The left wing of our drone ends square at x 1875 from the centreline. Please close it with a tip that also houses a light and a compass.

There the leading edge is at y -127, the chord is 232 and the flat underside is at z 408; the section is 14% thick, with 1.1 mm skins. A 20 mm aluminium tube spar sticks out to x 1895 at y -55, z 424; it may be drilled. The aileron's 3 mm hinge wire ends at this face, 172 behind the leading edge. It is drawn out this way, so the tip must be removable and otherwise keep the wire in.

The compass, 26 × 22 × 8, lies at x 1877, y -30, 5.5 above the underside. The light, 24 × 14 × 7, shines forward and outward through a window of 54 × 36. Nothing may pass x 2100, half the drone's span of 4.2 m.

Air load is 34 N. Rain, -20 to 45 °C; 60 a year.

Curved skin, sockets and seats in one piece, at 60 a year, suit nylon powder printing in PA12; the tip is then painted. The wall is 1.5 mm, and solid beyond x 2040, where the section gets thin.

The leading edge sweeps back until the chord is 14 mm at x 2100, which is just at the limit, with nothing to spare.

A 26 mm boss with a 20.3 bore slides on the spar and grips it over 34 mm. The 34 N acts about 85 mm out, so it brings only 2.9 N m. A spigot reaches 14 mm into the wing, 0.2 clear of the skins, and keeps the tip from turning. One M3 screw from below enters the spar at x 1885. With it undone, the tip slides off and frees the hinge wire.

The compass is bonded on a raised pad, and the light on a ledge behind the window, which is turned 41°. A slot through the inboard end passes the leads and lets loose powder out.

The part in build123d (millimetres):

```python
"""Left wing tip."""

import functools
import math
from typing import NamedTuple
from build123d import *

BOND = 0.1  # glue line
SEAM = 0.5  # gap between panels that come apart
NYLON = 1.5  # wall of printed shells
CLEAR = {3: 3.4, 4: 4.5, 5: 5.5, 6: 6.6}  # clearance holes


class Panel(NamedTuple):
    """A wing or fin in its own frame: x along the span, y aft, z up."""

    rows: list  # x, leading edge y, chord, z of the base line: at the root, at the skin's end, then through the tip
    thickness: float  # of the chord
    flat: bool  # flat underside, or symmetric
    hinge: float  # of the chord
    cut_out: float  # x where the control surface begins
    horn: float  # x of the linkage
    knuckles: tuple
    spars: list  # y, z, diameter, wall, from x, to x
    ribs: list  # x, and the y and length of each opening


SKIN = 1.1
NOSE_RISE, TRAILING_EDGE = 0.042, 2.8
WING_ROOT, WING_DIHEDRAL, WING_LE, WING_Z = 240, 0.7, -127, 388
WING_PLAN = [(WING_ROOT, WING_LE, 385), (1875, WING_LE, 232), (1920, -122, 223), (1965, -106, 203), (2005, -78, 172), (2040, -38, 130), (2070, 12, 78), (2090, 55, 35), (2100, 76, 14)]
MAIN_SPAR = (-20, 418, 35, 1.3, WING_ROOT + 1, 900)
OUTER_SPAR = (-55, 424, 20, 2, 735, 1895)
REAR_SPAR = (95, 409, 20, 0.8, WING_ROOT + 1, 900)
WING = Panel(
    rows=[(x, y, chord, WING_Z + (x - WING_ROOT) * math.tan(math.radians(WING_DIHEDRAL))) for x, y, chord in WING_PLAN],
    thickness=0.14,
    flat=True,
    hinge=0.74,
    cut_out=1144,
    horn=1380,
    knuckles=(1175, 1485, 1845),
    spars=[MAIN_SPAR, OUTER_SPAR, REAR_SPAR],
    ribs=[
        (241, [(-78, 52), (148, 50)]),
        (735, [(-92, 26), (40, 66), (134, 30)]),
        (897, [(-92, 26), (58, 34)]),
        (1140, [(-92, 26), (5, 76)]),
    ],
)
TIP_LOCK, TIP_SEAT = 1885, 4  # x of the screw that holds a wing tip, and its seat below the spar
COMPASS, COMPASS_AT = (26, 22, 8), (1877, -30, 5.5)  # in each wing tip, 1.1 m from the nearest motor and its leads: x, y and height over the underside
LAMP_AT, LAMP_TURN, LAMP_WINDOW = (2000, -76), 41, (54, 36)
CENTRED_UP = (Align.CENTER, Align.CENTER, Align.MIN)
CENTRED_DOWN = (Align.CENTER, Align.CENTER, Align.MAX)


def rod(start, way, d, length):
    return Solid.make_cylinder(d / 2, length, Plane(start, z_dir=way))


def foil_heights(chord, thickness, flat, s):
    """Underside and top of the section at the fraction s of the chord."""
    depth = 10 * thickness * chord * (0.2969 * math.sqrt(s) - 0.126 * s - 0.3516 * s**2 + 0.2843 * s**3 - 0.1036 * s**4) + TRAILING_EDGE * s  # NACA four-digit thickness
    low = NOSE_RISE * chord * max(1 - math.sqrt(s / 0.3), 0) ** 2.5 if flat else -depth / 2
    return low, low + depth


def foil(chord, thickness, flat, inset=0, stop=None):
    """A wing section with its nose at x = 0: set in by a wall, and cut off at the fraction stop of the chord."""

    def point(u):
        return Vector(u * u * chord, foil_heights(chord, thickness, flat, u * u)[u > 0])

    def inner(u):
        way = (point(u + 1e-4) - point(u - 1e-4)).normalized()
        return point(u) + Vector(way.Y, -way.X) * inset

    end = math.sqrt(stop or 1 - TRAILING_EDGE / 2 / chord)
    start = math.sqrt(0.3) if flat else end
    steps = [-start * k / 10 for k in range(10, 0, -1)] + [end * k / 14 for k in range(15)]
    points = [inner(u) for u in steps]
    points[-1] = Vector(end * end * chord, points[-1].Y)
    low = Vector(points[-1].X, inset if flat else -points[-1].Y)
    points[0] = Vector(points[0].X, inset) if flat else low
    edges = [Edge.make_spline(points, parameters=[u + 1 for u in steps])]
    edges.append(Edge.make_line(points[-1], low) if stop else Edge.make_three_point_arc(points[-1], (chord - inset, (low.Y + points[-1].Y) / 2), low))
    return Wire([*edges, Edge.make_line(low, points[0])] if flat else edges)


def station(x, y=0, z=0):
    """The plane of a rib: its x runs aft and its y up."""
    return Plane((x, y, z), x_dir=(0, 1, 0), z_dir=(1, 0, 0))


def panel_row(panel, x):
    """Leading edge, chord and base line at x."""
    root, end = panel.rows[:2]
    return [a + (b - a) * (x - root[0]) / (end[0] - root[0]) for a, b in zip(root[1:], end[1:])]


def panel_heights(panel, x, y):
    edge, chord, base = panel_row(panel, x)
    return [base + z for z in foil_heights(chord, panel.thickness, panel.flat, (y - edge) / chord)]


def panel_body(panel, inner, outer, inset=0, stop=None):
    rows = [(x, *panel_row(panel, x)) for x in (inner, outer)]
    return Solid.make_loft([station(x, y, z) * foil(chord, panel.thickness, panel.flat, inset, stop) for x, y, chord, z in rows], ruled=True)


LAMP_PLACE = Location((*LAMP_AT, panel_row(WING, LAMP_AT[0])[2]), (0, 0, LAMP_TURN))
COMPASS_PLACE = Pos(*COMPASS_AT[:2], panel_row(WING, COMPASS_AT[0])[2] + COMPASS_AT[2])


def tip_body(panel, inset=0):
    rows = [(x + 2 * (k == 0), y + inset, chord - inset, z) for k, (x, y, chord, z) in enumerate(panel.rows[1:-3])] if inset else panel.rows[1:]
    return Solid.make_loft([station(x, y, z) * foil(chord, panel.thickness, panel.flat, inset, 0.85 if inset else None) for x, y, chord, z in rows])


def lamp_window(grow=0):
    return LAMP_PLACE * Solid.make_box(LAMP_WINDOW[0] + 2 * grow, LAMP_WINDOW[1] + 2 * grow, 60, Plane((-LAMP_WINDOW[0] / 2 - grow, -LAMP_WINDOW[1] / 2 - grow, -15)))


TIP_SCREW = Location((TIP_LOCK, OUTER_SPAR[0], OUTER_SPAR[1] - OUTER_SPAR[2] / 2 - TIP_SEAT), (180, 0, 0))
LAMP_SEAT = LAMP_PLACE * Pos(0, LAMP_WINDOW[1] / 2 + 10, 5)


def make_tip(panel):
    end, edge, chord, _ = panel.rows[1]
    with BuildPart() as tip:
        add(tip_body(panel))
        add(panel_body(panel, end - 14, end + 1, SKIN + 2 * BOND, 0.58))  # spigot
        add(tip_body(panel, NYLON), mode=Mode.SUBTRACT)
        low, high = panel_heights(panel, end, edge + 0.15 * chord)
        with BuildSketch(station(end - 15, edge + 0.3 * chord, (low + high) / 2)):
            SlotOverall(0.42 * chord, high - low - 8)
        extrude(amount=19, mode=Mode.SUBTRACT)
        if panel is WING:
            y, z, d, _, _, spar_end = OUTER_SPAR
            add(rod((end - 14, y, z), (1, 0, 0), d + 6, spar_end - end + 17))
            with Locations(TIP_SCREW):
                with Locations((0, 0, 1)):
                    Cylinder(5, TIP_SEAT + 1, align=CENTRED_DOWN)
                Cylinder(3.3, 6, align=CENTRED_UP, mode=Mode.SUBTRACT)
                Cylinder(CLEAR[3] / 2, 12, mode=Mode.SUBTRACT)
            add(rod((spar_end + SEAM, y, z), (-1, 0, 0), d + 0.3, 40), mode=Mode.SUBTRACT)
            with Locations(LAMP_SEAT):
                Box(26, 16, 4.2, align=CENTRED_DOWN)
            with Locations(COMPASS_PLACE):
                Box(COMPASS[0], COMPASS[1] + 2, COMPASS_AT[2] - SKIN - 3 * BOND, align=CENTRED_DOWN)
            add(lamp_window(), mode=Mode.SUBTRACT)
    return tip.part


@functools.cache
def make_left_wing_tip():
    return make_tip(WING)


result = make_left_wing_tip()
```
